Four of these uprights stand in the corners of a sheet-metal cabinet and carry a bench press, so 1,200 are needed a year; with the whole 18 kg machine on them, each bears 44 N. The cabinet floor meets the lower end and the press's base plate the upper, 148 mm above it; an M4 foot screw enters 6.5 mm from below and an M5 screw 6.5 mm from above, both on a line 7 mm from the side wall and 7 mm from the end panel, and M3 screws come 4 mm in through wall and panel, aimed at that line, at heights 19 and 131. The side wall runs into the floor with an inside radius of 1 mm, a socket's nut leaves 19.9 mm free beside the wall, and spilt electrolyte is wiped off with alcohol.

Bright square bar of S235 needs only sawing, milling to length, drilling and tapping, and its drawn faces already serve as seats for wall and panel. At 44 N on the 121 mm² left where the cross holes meet, the stress is 0.4 MPa, so the screws set the section, not the load.

A 14 mm bar puts its centre on the screw line, 7 mm from both faces. The M3 screws from wall and panel reach 4 mm in, so they stop 3 mm short of the centre and do not meet, although their holes cross at the same height.

Those holes are tapped right through in both directions. One pattern therefore fits all four corners.

The end threads are M4, 8 mm deep, below and M5, 9 mm deep, above, so neither screw bottoms. A 1 mm chamfer round the lower end clears the bend and lets the post stand flat on the floor. Zinc plating keeps off rust.

The part in OpenSCAD (millimetres):

```openscad
// Corner post.

$fn = 96;

TAP_DEPTH_M4 = 8;  // of blind threads
TAP_DEPTH_M5 = 9;
FOOT_H = 12;
CABINET_H = 150;
SHEET = 2;
SHELL_BEND = 1;
FLOOR_Z = FOOT_H + SHEET;
POST = 14;  // square corner posts
POST_L = CABINET_H - SHEET;
PANEL_SCREW_ZS = [33, 145];
eps = 0.01;

module bar() {
    hull() {
        translate([-POST / 2, -POST / 2, SHELL_BEND])
            cube([POST, POST, POST_L - SHELL_BEND]);
        // clears the shell's bend
        translate([-POST / 2 + SHELL_BEND, -POST / 2 + SHELL_BEND, 0])
            cube([POST - 2 * SHELL_BEND, POST - 2 * SHELL_BEND, POST_L]);
    }
}

module post() {
    difference() {
        bar();
        translate([0, 0, -eps])
            cylinder(d = 4, h = TAP_DEPTH_M4 + eps);
        translate([0, 0, POST_L - TAP_DEPTH_M5])
            cylinder(d = 5, h = TAP_DEPTH_M5 + eps);
        for (z = PANEL_SCREW_ZS, turn = [[90, 0, 0], [0, 90, 0]])
            translate([0, 0, z - FLOOR_Z])
                rotate(turn)
                    cylinder(d = 3, h = POST + 2 * eps, center = true);
    }
}

post();
```
